A delta robot's forearm rods swing on balls, and this part is one such ball with its fixing. The plastic liner in the rod's cup has a spherical bore of 22.06 mm. The cup's mouth lies 2 mm past the ball's centre toward the fixing, is 34 mm across outside and 22.5 inside, and tilts up to 40° every way. The part screws into an M8 thread, 16 mm deep, in the end of an aluminium bar; that end face is 22 mm from the ball's centre. The rod pushes and pulls with up to 1.4 kN, reversing at every stroke, while it leans 36° from square to the thread's axis. The joint runs dry and unsealed in a packing hall. A year's robots take 480.

A dry plastic liner needs a hard, smooth ball that doesn't rust, so I choose stainless 420, turned, hardened and tempered throughout to a yield strength of at least 900 MPa, with the ball then induction-hardened and ground to 22 mm, and the whole passivated.

The neck is bent to and fro at every stroke. At 40° the cup's inner lip comes to 7.3 mm from the stud's axis, so a neck of 10 mm diameter passes. Across it acts 1.4 × cos 36° = 1.13 kN, 11.5 mm from the ball's centre: 13 N m over 98 mm³ is 133 MPa. The pull along it adds 10 MPa. Because this load reverses, the neck runs into the collar's 45° cone with a 6 mm radius, and into the ball with 2 mm.

The 16 mm collar seats on the bar's end. A relief groove, 2.5 mm wide, behind it lets it seat flat without the thread's run-out touching. Two flats, 13 mm across, take a spanner.

In that groove the shank is only 6.2 mm thick. The 1.13 kN across, 22 mm away, makes 25 N m there, which would bend the bare groove with over 1000 MPa, so the clamped collar must take it. Its seat has 132 mm² and, across the flats, a section modulus of 316 mm³: it stays shut from 10.4 kN, and the pull of 0.8 kN makes that 11.2 kN. The stud is therefore tightened to 18 kN, about 28 N m with threadlocker, which leaves room for scatter and settling. That puts 600 MPa of tension in the groove, or 790 MPa with the twist of tightening; annealed 420 would yield at about 350 MPa, hence the tempered shank.

CAD program (CadQuery, mm):

```python
"""Ball stud."""

import math
import cadquery as cq

BALL_D, STUD_NECK, STUD_SEAT, STUD_COLLAR, STUD_FLATS, STUD_L = 22, 10, 22, 16, 13, 14  # ball and M8 shank
STUD_ROOT = 6  # the neck, which every stroke bends to and fro, runs into the collar's cone with this radius


def waist(ball, neck, blend):
    """Where a neck's blend touches a ball at the origin, as r and distance along the neck, and where it ends on the neck."""
    r, reach = neck / 2 + blend, ball / 2 + blend
    z = math.sqrt(reach**2 - r**2)
    return r * ball / 2 / reach, z * ball / 2 / reach, z


STUD_BLEND, RELIEF_R, RELIEF_W = 2, 3.1, 2.5
STUD_TOUCH_R, STUD_TOUCH_Z, STUD_NECK_Z = waist(BALL_D, STUD_NECK, STUD_BLEND)
STUD_COLLAR_Z = 6 - STUD_SEAT
ROOT_Z, ROOT_RUN = STUD_COLLAR_Z + 2, STUD_ROOT * math.tan(math.pi / 8)  # where neck and 45 degree cone would meet, and how far the radius runs along each

stud = (
    cq.Workplane("XZ")
    .moveTo(0, -STUD_SEAT - STUD_L)
    .lineTo(3.2, -STUD_SEAT - STUD_L)
    .lineTo(4, 0.8 - STUD_SEAT - STUD_L)
    .lineTo(4, -STUD_SEAT - RELIEF_W)
    .lineTo(RELIEF_R + 0.5, -STUD_SEAT - RELIEF_W)
    .radiusArc((RELIEF_R, 0.5 - STUD_SEAT - RELIEF_W), 0.5)
    .lineTo(RELIEF_R, -STUD_SEAT - 0.5)
    .radiusArc((RELIEF_R + 0.5, -STUD_SEAT), 0.5)
    .lineTo(STUD_COLLAR / 2, -STUD_SEAT)
    .lineTo(STUD_COLLAR / 2, STUD_COLLAR_Z - 1)
    .lineTo(STUD_NECK / 2 + ROOT_RUN / math.sqrt(2), ROOT_Z - ROOT_RUN / math.sqrt(2))
    .radiusArc((STUD_NECK / 2, ROOT_Z + ROOT_RUN), STUD_ROOT)
    .lineTo(STUD_NECK / 2, -STUD_NECK_Z)
    .radiusArc((STUD_TOUCH_R, -STUD_TOUCH_Z), STUD_BLEND)
    .threePointArc((BALL_D / 2, 0), (0, BALL_D / 2))
    .close()
    .revolve(360, (0, 0), (0, 1))
)

flats = (
    cq.Workplane("XY", origin=(0, 0, -STUD_SEAT))
    .pushPoints([(s * (STUD_FLATS / 2 + 2), 0) for s in (1, -1)])
    .rect(4, STUD_COLLAR)
    .extrude(10)
)

result = stud.cut(flats)
```
